Our bottle-top burette ships with its own reagent bottle, 1,500 a year. It must hold 1 litre with some air left above, keep light off the reagent, and stand steadily with a tall head of about 0.35 kg on its neck.

Take the rim as zero. The neck is GL45: thread 45 x 4, bore 30 mm. The head lands on the rim through a flat seal, 25.6 mm inside and 42 mm outside. Its collar, 52.6 mm across, screws down to 18 mm below the rim and needs free room there. A suction tube hangs inside and can be set to end anywhere from 136 to 210 mm below the rim. It should draw the bottle down to the last 10 mm.

Contents are water, ethanol, acids, dilute alkalis and solvents. Users need a flat place for a label.

Light and reagents point to amber glass, blown in a two-part mould, with the neck tooled for its thread and the whole bottle annealed.

The body is square, 93 mm wide with 22 mm corners. Its foot reaches about 37 mm from the axis on each side, which gives the tall head a wide stand, and its flat sides take a label in a panel sunk 0.5 mm. A foot flat right across would rock on its middle if the blown glass sagged there even slightly. So the foot rises gently inside a radius of 34 mm, to 1.5 mm in the middle, and the bottle stands on a ring near the foot's edge. The floor inside rises with it, which keeps the wall even. The rounded corners and the round shoulder let the glass spread evenly toward a 3.5 mm wall.

The height is 216 mm, so the inside is 212.5 mm deep over the ring and 211 mm in the middle, where the tube at full reach ends about 1 mm above the floor. Up to the foot of the neck it holds about 1.1 litres.

The thread takes the top 17 mm. Below it the neck is 42.4 mm across, and the beads start more than 20 mm under the rim, clear of the collar. The lower bead has four ratchet teeth for a cap's sealing band.

The part in FreeCAD (millimetres):

```python
"""Bottle; z = 0 at its foot, so the brief's zero, the rim, is at z = 216."""

import math

import FreeCAD as App
import Part
from FreeCAD import Vector

BOTTLE_W = 93
BOTTLE_R = 22
BOTTLE_H = 216
BOTTLE_WALL = 3.5
FOOT_RING, FOOT_RISE = 34, 1.5  # inside this radius the foot rises toward its middle, so that the bottle stands on a ring
NECK_D = 45
NECK_THREAD = 17
NECK_BORE = 30
BEADS = [(24, 184), (28.5, 184.5, 2), (28.5, 189.5, 1.5), (25.5, 190), (25.5, 192.5, 1), (21.2, 193.5), (21.2, 198)]  # r, z, corner radius
RATCHET, RATCHET_R = [(-4, 188), (4, 188), (-2, 192), (-4, 192)], (24, 28)  # four teeth on the lower bead, for a cap's sealing band
LABEL_Z, LABEL_DEPTH = (20, 122), 0.5  # the sunk label panel
ORIGIN, AXIS = Vector(0, 0, 0), Vector(0, 0, 1)


def across(outline, half):
    """An outline of (y, z) drawn out to both sides along x."""
    points = [Vector(-half, y, z) for y, z in outline]
    return Part.Face(Part.makePolygon(points + points[:1])).extrude(Vector(2 * half, 0, 0))


def rounded(outline):
    """A closed line through (r, z) points, upright in the xz plane; a third number rounds that corner."""
    points = [Vector(p[0], 0, p[1]) for p in outline]
    edges = []
    start = points[0]
    for i in range(1, len(points)):
        corner = points[i]
        radius = outline[i][2] if len(outline[i]) > 2 else 0
        if radius:
            back = (points[i - 1] - corner).normalize()
            ahead = (points[i + 1] - corner).normalize()
            half = back.getAngle(ahead) / 2
            reach = radius / math.tan(half)
            first, last = corner + back * reach, corner + ahead * reach
            middle = corner + (back + ahead).normalize() * (radius / math.sin(half) - radius)
            edges.append(Part.makeLine(start, first))
            edges.append(Part.Arc(first, middle, last).toShape())
            start = last
        else:
            edges.append(Part.makeLine(start, corner))
            start = corner
    edges.append(Part.makeLine(start, points[0]))
    return Part.Wire(edges)


def rounded_square(width, radius, z):
    """A square with round corners, flat at height z."""
    c = width / 2 - radius
    corners = [(c, c, 0), (-c, c, 90), (-c, -c, 180), (c, -c, 270)]
    arcs = [Part.makeCircle(radius, Vector(x, y, z), AXIS, a, a + 90) for x, y, a in corners]
    edges = []
    for arc, following in zip(arcs, arcs[1:] + arcs[:1]):
        side = Part.makeLine(arc.valueAt(arc.LastParameter), following.valueAt(following.FirstParameter))
        edges += [arc, side]
    return Part.Wire(edges)


def bottle_body(wall=0.0):
    """A square body with a sunk label panel, under a round shoulder; with a wall, the hollow up through the neck."""
    top = BOTTLE_H + 1 if wall else BEADS[0][1]
    low, high = LABEL_Z
    inside = [(24 - wall, 183, 8), (NECK_BORE / 2, 193, 8), (NECK_BORE / 2, top)]
    outline = [(0, wall + FOOT_RISE), (FOOT_RING, wall),
               (57 - wall, wall, 16 - wall), (57 - wall, 140 - 0.4 * wall, 46 - wall), (24 - wall, 175 - 0.4 * wall, 10 + wall),
               *(inside if wall else BEADS[:1]), (0, top)]
    sections = []
    for z, sunk in ((wall, 0), (low, 0), (low + 2, LABEL_DEPTH), (high - 2, LABEL_DEPTH), (high, 0), (141, 0), (148, 1), (154, 3.5), (top + 1, 3.5)):
        sections.append(rounded_square(BOTTLE_W - 2 * (wall + sunk), BOTTLE_R - wall - sunk, z))
    body = Part.makeLoft(sections, True, True)
    body = body.makeFillet(9 - wall, [e for e in body.Edges if e.CenterOfMass.z < wall + 0.1])
    return body.common(Part.Face(rounded(outline)).revolve(ORIGIN, AXIS, 360))


# two beads and the neck, turned so that the seam lies under a tooth
neck_outline = [(0, BEADS[0][1]), *BEADS, (NECK_D / 2, BOTTLE_H - NECK_THREAD), (NECK_D / 2, BOTTLE_H), (0, BOTTLE_H)]
neck = Part.Face(rounded(neck_outline)).revolve(ORIGIN, AXIS, 360).rotated(ORIGIN, AXIS, 38.5)

tooth = across(RATCHET, (RATCHET_R[1] - RATCHET_R[0]) / 2).translated(Vector(sum(RATCHET_R) / 2, 0, 0))
teeth = [tooth.rotated(ORIGIN, AXIS, angle) for angle in (45, 135, 225, 315)]

bottle = bottle_body().multiFuse([neck, *teeth])
result = bottle.cut(bottle_body(BOTTLE_WALL))
Part.show(result)
```
